The navigation scanner of a driverless carrier looks out through a slot in its nose. This part carries the scanner above the deck and also closes the opening in the slot's floor.

Datum: the scanner's axis on the deck, x toward the rear.

- The scanner's base must stand level, 99 above the deck. It has four M4 threads on a 36 circle, at 45° to x, and a 12 mm plug in the middle underneath. Mass 0.2 kg.
- The opening runs from x = -31 to 49 and is 96 wide. The sheet round it has its underside at 99.5.
- The slot's rear wall is at x = 49. Leave it a small gap.
- An electronics tray begins at y = 94.
- The scanner's cable must leave downward.
- The top is seen from outside. 200 a year.

I make one sheet do both jobs: a hat-shaped bridge in 2 mm DC01, laser-cut, bent four times and powder coated black.

Its top is 116 mm wide over the bends and reaches 10 mm past the opening at each side and 9 mm at the front. At the rear it stops 3 mm short of the slot's wall. It lies 0.5 mm under the surrounding sheet, so the two don't touch and the shell can be lowered over it.

Two uprights, one at each side, keep the scanner level better than a single arm would. The feet turn outward, where their M5 screws can be reached from above, and end 81 mm from the middle, 13 mm short of the tray.

The top has four 4.5 mm holes for the scanner's screws and a 16 mm hole for its 12 mm plug.

CAD program (FreeCAD, mm):

```python
"""Lidar bridge. Its top is the black base in the slot's floor.

The scanner's axis stands at x = -272, y = 0 here, and z = 0 is the deck's upper face; x points to the rear.
"""

import math
import FreeCAD as App
import Part
from FreeCAD import Vector

SIDES = (-1, 1)  # left, right


def bolt_circle(d, count, start=0):
    return [(d / 2 * math.cos(math.radians(start + 360 * k / count)), d / 2 * math.sin(math.radians(start + 360 * k / count))) for k in range(count)]


CLEAR = {3: 3.4, 4: 4.5, 5: 5.5, 6: 6.6, 8: 9, 10: 11, 12: 13.5}  # ISO 273 clearance holes
SLOT_FLOOR = 237
LIDAR_X = -272
DECK_T = 8
DECK_Z = 128
DECK_TOP = DECK_Z + DECK_T
FOOT_OUT = 24
FOOT_LINE = 15
LIDAR_Z = SLOT_FLOOR - 2
LIDAR_SCREWS, LIDAR_CABLE_HOLE = bolt_circle(36, 4, 45), 16
BRIDGE_X, BRIDGE_Y, BRIDGE_T = (-312, -226), 57, 2
BRIDGE_SCREWS = [(x + k * 16, s * (BRIDGE_Y + FOOT_LINE)) for x, k in zip(BRIDGE_X, (1, -1)) for s in SIDES]


def rod(d, z0, z1, places):
    """Cylinders along z."""
    return Part.makeCompound([Part.makeCylinder(d / 2, abs(z1 - z0), Vector(x, y, min(z0, z1))) for x, y in places])


def hat(x0, x1, half, high, t):
    """A bridge across y: its uprights' middles lie half from y = 0, and its top is high above its two feet."""
    inner, outer, end = half - t / 2, half + t / 2, half + FOOT_OUT
    upper = [(end, t), (outer, t), (outer, high)]
    lower = [(end, 0), (inner, 0), (inner, high - t)]
    outline = upper + [(-y, z) for y, z in upper[::-1]] + [(-y, z) for y, z in lower] + lower[::-1]
    points = [Vector(x0, y, z) for y, z in outline]
    body = Part.Face(Part.makePolygon(points + points[:1])).extrude(Vector(x1 - x0, 0, 0))

    # the inside radius of each bend is t
    for radius, levels in ((t, (t, high - t)), (2 * t, (0, high))):
        bends = [
            e for e in body.Edges
            if abs(e.CenterOfMass.x - (x0 + x1) / 2) < 0.01
            and abs(abs(e.CenterOfMass.y) - half) < t
            and min(abs(e.CenterOfMass.z - z) for z in levels) < 0.01
        ]
        body = body.makeFillet(radius, bends)
    return body


high = LIDAR_Z - DECK_TOP
bridge = hat(*BRIDGE_X, BRIDGE_Y, high, BRIDGE_T)
bridge = bridge.cut(rod(CLEAR[5], 0, BRIDGE_T, BRIDGE_SCREWS))
bridge = bridge.cut(rod(LIDAR_CABLE_HOLE, high - BRIDGE_T, high, [(LIDAR_X, 0)]))
bridge = bridge.cut(rod(CLEAR[4], high - BRIDGE_T, high, [(LIDAR_X + x, y) for x, y in LIDAR_SCREWS]))

result = bridge
Part.show(result)
```
